Air enters a motorcycle helmet through an opening on each side of the chin, and a guard there must stop grit and insects while letting as much air through as it can, in rain, road salt and sun. It is glued into a flat pocket whose corners lie at (-23.8, -12.8), (-17.4, 4.5), (26.4, 8.5) and (27.6, 2.7) mm, with a ledge 2 mm wide all round under its edge; the pocket on the other side is its mirror image. Only air pressure and a prodding finger load it, and 80,000 are needed a year.

A flat guard can be turned over to fit either side, so one die serves all 80,000. I choose aluminium 5052 sheet, 0.4 mm thick, pierced and blanked in a progressive die: it is light and stands salt.

The outline is 0.5 mm smaller than the pocket all round, which leaves about 1.5 mm on the ledge for glue. The holes are diamonds of 2.8 x 2 mm in staggered rows. Each takes 2.8 mm² of a 5.6 mm² cell, so the pattern is half open. The webs between them are about 0.67 mm wide, more than the sheet's thickness, so the punches and the strip survive. Only whole diamonds are pierced, at least 0.65 mm inside the outline, so the edge stays unbroken.

The model, in CadQuery:

```python
"""Chin mesh."""

import math
import cadquery as cq

VENTS = {
    "chin": [(-23, -12, 1), (-17, 4, 3), (26, 8, 1), (27, 3, 1)],
    "side": [(-31, -1, 1), (12, -6, 20), (30, -7, 2), (12, 9, 4), (-31, 3, 1)],
    "rear": [(-20, -9.5, 0.5), (10, -1, 5), (15, 4.5, 1), (-4, 3.8, 1.5)],
    "brow": [(-17, 0, 1), (15, -9, 1), (14, 4, 1), (-17, 5, 1)]}
MESH_T = 0.4
MESH_PITCH = (4, 2.8)
MESH_HOLE = (2.8, 2)


def outline(corners, grow=0.0):
    """A closed wire through corners (x, y, radius), moved outward by grow."""
    points = [cq.Vector(x, y, 0) for x, y, _ in corners]
    sides = list(zip(points, points[1:] + points[:1]))
    hand = math.copysign(1, sum(a.cross(b).z for a, b in sides))
    out = [(b - a).normalized().cross(cq.Vector(0, 0, hand)) for a, b in sides]
    arcs = []
    for p, c, m, n in zip(points, corners, out[-1:] + out, out):
        convex = math.copysign(1, m.cross(n).z * hand)
        r = max(c[2] + convex * grow, min(c[2], 0.5))
        centre = p + (m + n) * ((grow - convex * r) / (1 + m.dot(n)))
        arcs.append([(centre + way.normalized() * (convex * r)).toTuple()[:2] for way in (m, m + n, n)])
    wire = cq.Workplane("XY").moveTo(*arcs[0][0])
    for a, b in zip(arcs, arcs[1:] + arcs[:1]):
        wire = wire.threePointArc(a[1], a[2]).lineTo(*b[0])
    return wire.close()


def mesh_holes(name):
    """The centres of the diamonds that lie wholly within a mesh."""
    field = outline(VENTS[name], -0.65).extrude(1).solids().val()
    spots = [((i + j % 2 / 2) * MESH_PITCH[0], j * MESH_PITCH[1] / 2) for i in range(-9, 9) for j in range(-9, 9)]
    return [(x, y) for x, y in spots if all(field.isInside(cq.Vector(px, py, 0.5)) for px, py in diamond(x, y))]


def diamond(x, y):
    w, h = MESH_HOLE[0] / 2, MESH_HOLE[1] / 2
    return [(x - w, y), (x, y - h), (x + w, y), (x, y + h)]


name = "chin"

hole = cq.Workplane("XY").polyline(diamond(0, 0)).close().extrude(MESH_T).solids().val()

result = (
    outline(VENTS[name])
    .extrude(MESH_T)
    .pushPoints(mesh_holes(name))
    .eachpoint(lambda loc: hole.moved(loc), combine="cut")
)
```
